A folding solar panel leans on two swinging legs. Each leg, and the stay that props it, pivots on a common base inside the panel's aluminium edge rail. One design should serve both the left and right rails.

Inset is measured from the rail's outer face, depth from the sunny face, and length downward from the leg's pivot.
- The rail offers a corner: a wall at inset 8.5 mm and the inside of a flange at depth 23.8 mm. The wall is 1.2 mm thick, with a 6.1 mm hollow behind it, and may be drilled.
- The flange ends at inset 21 mm. Leg and stay must swing out past it.
- The panel's backsheet is at depth 6.35 mm and must not be touched.
- Both pivot axes run along the inset at depth 17.5 mm: an M6 thread at length 0 and an M5 thread at 110 mm.
- Each pivot carries up to about 170 N sideways.
- Outdoors, salt air; 20,000 a year.

The rail's 1.2 mm wall is too thin for a pivot thread, so a solid bar spreads the load and carries both threads. It is extruded 6063-T6 bar, sawn, drilled, tapped and anodised. Its section, 15 by 14 mm, is not a stock size, so it needs a simple extrusion die of its own.

The bar is 14 mm thick from the wall, which brings its face to inset 22.5 mm, 1.5 mm past the flange's edge. Stay and leg can then swing out freely. It is 15 mm wide: against the flange, its other side stays 2.4 mm off the backsheet.

It runs from 30 mm above the leg's pivot to 10 mm below the stay's, 150 mm in all. Four 4.2 mm holes take long blind rivets that open in the rail's hollow. They alternate between depths of 13 and 19 mm, so the bar cannot rock about a single line, and two of them straddle the leg's pivot.

Every hole goes right through, so the same bar turned over fits the opposite rail.

The model, in FreeCAD:

```python
"""Leg base. It lies against the rail's inner wall and flange. Turned over, it serves the other rail.

x is the length down from the leg's pivot, y the depth less 17.5 mm, z the inset less 15.5 mm.
"""

import FreeCAD as App
import Part
from FreeCAD import Vector

DEPTH = 25
WALL = 1.2
BIG_RIVET_HOLE = 4.2
LEG_DEPTH = 17.5
BOLT = 6
LEG_BASE, LEG_BASE_ENDS, LEG_BASE_R = (15, 14), (-30, 120), 0.5  # a bar in the rail's corner carries both pivots
LEG_BASE_RIVETS = [(-20, 19), (20, 13), (50, 19), (80, 13)]  # (along, depth)
STAY_X = 110
STUD = 5
LEG_BASE_Y = DEPTH - WALL - LEG_DEPTH - LEG_BASE[0] / 2

(width, height), (start, end) = LEG_BASE, LEG_BASE_ENDS
bar = Part.makeBox(end - start, width, height, Vector(start, LEG_BASE_Y - width / 2, -height / 2))
long_edges = [e for e in bar.Edges if abs(e.tangentAt(e.FirstParameter).x) > 0.99]
bar = bar.makeFillet(LEG_BASE_R, long_edges)

holes = [(0, 0, BOLT), (STAY_X, 0, STUD)]  # the first two are tapped
holes += [(x, depth - LEG_DEPTH, BIG_RIVET_HOLE) for x, depth in LEG_BASE_RIVETS]
result = bar.cut([Part.makeCylinder(d / 2, height + 2, Vector(x, y, -height / 2 - 1)) for x, y, d in holes])
Part.show(result)
```
